Two equal links, one 50 mm above the other, carry the brush deck of a floor scrubber and keep it level as it rises and falls. Each joins two 8 mm cross pins 150 mm apart, and swings from 8° above level to 14° below. At both ends it fits between cheeks 63.2 mm apart and runs on polymer bushes, 10 mm outside, with 1 mm flanges against the cheeks. On one pin of the upper link a lifting rod, 20 mm thick, comes down from above in the middle and ends 10 mm below the pin's axis. With the deck lifted, a spray bar on it stands 12.6 mm under the line through the lower link's pins. A brush that catches can load a link with 2.2 kN along its length. It is splashed now and then, and 6,000 a year are wanted.

The deck must not rack sideways, so each link should hold its two pins square to each other. A channel does that in one piece: two side flanges with the eyes, joined by a web above. Below, the lower link's web would run 5 mm into the spray bar. I cut and bend it from 3 mm steel and zinc it.

It is 60 mm wide. With two 1 mm bush flanges that makes 62, which leaves 0.6 mm a side between the cheeks. The eyes are reamed to 10 mm after bending, so the bushes sit tight and in line.

The web stops 20 mm short of each pin. That leaves 10 mm to the lifting rod with the link level, and 5 mm at 14° below, where the web leans toward the rod. Because both ends are alike, the link can go in either place and either end first, but always with its web on top.

Each flange is 19 mm high at the eye, so two sections of 9 by 3 mm remain beside the holes. At 2.2 kN they carry about 41 MPa.

The model, in CadQuery:

```python
"""Deck link, drawn upside down: fitted, its web lies on top. The origin is midway along one pin's axis, and y runs to the other pin."""

import cadquery as cq

SIDES = (1, -1)  # left, right
SHEET = 3
LINK = 150
LINK_W = 60
LINK_WEB = 18
BUSH_D = 10
BEND = 4  # inner bend radius

web_end = LINK - 20

x = (LINK_W - SHEET) / 2

# bent sheet: web and the middle of both sides
link = (
    cq.Workplane("XY", origin=(0, 20, -LINK_WEB))
    .box(LINK_W, web_end - 20, LINK_WEB + 10, centered=(True, False, False))
    .edges("|Y and <Z")
    .fillet(BEND + SHEET)
)
inside = (
    cq.Workplane("XY", origin=(0, 20, SHEET - LINK_WEB))
    .box(LINK_W - 2 * SHEET, web_end - 20, LINK_WEB + 10 - SHEET, centered=(True, False, False))
    .edges("|Y and <Z")
    .fillet(BEND)
)
link = link.cut(inside)

# side plates, running out to the pins
for s in SIDES:
    side = (
        cq.Workplane("YZ", origin=(s * x - SHEET / 2, LINK / 2, 0.5))
        .slot2D(LINK + 20, 19)
        .extrude(SHEET)
    )
    link = link.union(side)

# pin holes
pins = (
    cq.Workplane("YZ")
    .pushPoints([(0, 0), (LINK, 0)])
    .circle(BUSH_D / 2)
    .extrude(LINK_W, both=True)
)
link = link.cut(pins)

result = link
```
